Four pads carry a 42 kg welding positioner, with up to 50 kg of work in its chuck, on a workbench that may not be flat. Each sits under one end of a foot made of square tube. Measure from the axis of the bench bolt.

- Foot: 40 mm wide with 5 mm corner radii, 2.5 mm wall. It ends 15 mm outward of the bolt.
- Bolt: M10, down through foot and pad into the bench.
- Between the pads the foot must stay at least 3 mm off the bench.
- Load: 600 N, if the bench lets one pad take a whole side's share, plus the bolt's clamping.
- Room: 35 mm outward of the bolt, 45 mm to either side.
- The pad stays on the foot when the machine is lifted.
- Yearly need: 4,000.

A flat plate does this job, so the pad is laser cut from 4 mm S235 and welded to the foot. Its thickness holds the tube 4 mm off the bench and adds to the tube's 2.5 mm wall under the bolt.

The plate is 38 x 50 mm. It is 1 mm narrower than the tube on each side, so the weld lies in the groove under the tube's corner radius and does not stick out. At the outer end it runs 17 mm past the bolt's axis, which leaves a 2 mm ledge beyond the tube for a weld there. The other 33 mm reach inward under the foot.

The 11 mm hole clears the M10 bolt. Bearing pressure at 600 N is 600 / (38 x 50 - 95) = 0.33 MPa, which a wooden bench top can take. The bolt's clamping comes on top: 3 kN of it makes 3,600 / 1,805 = 2.0 MPa, and softwood takes about 2.5 MPa across the grain. So on a wooden bench the bolt is tightened to 6 N m at most (0.2 x 3 kN x 10 mm). Fully tightened, an M10 bolt pulls 25 kN or more, and at 14 MPa the pad would sink into the wood. The corners are rounded to 2 mm.

The part in FreeCAD (millimetres):

```python
"""Foot pad."""

import FreeCAD as App
import Part
from FreeCAD import Vector

CLEAR = {3: 3.4, 4: 4.5, 5: 5.5, 6: 6.6, 8: 9, 10: 11}
ANCHOR_IN = 15
PAD_W, PAD_L, PAD_T = 38, 50, 4

pad = Part.makeBox(PAD_W, PAD_L, PAD_T, Vector(-PAD_W / 2, -ANCHOR_IN - 2, 0))
corners = [e for e in pad.Edges if e.BoundBox.ZLength > PAD_T / 2]
pad = pad.makeFillet(2, corners)
pad = pad.cut(Part.makeCylinder(CLEAR[10] / 2, PAD_T))

result = pad
Part.show(result)
```
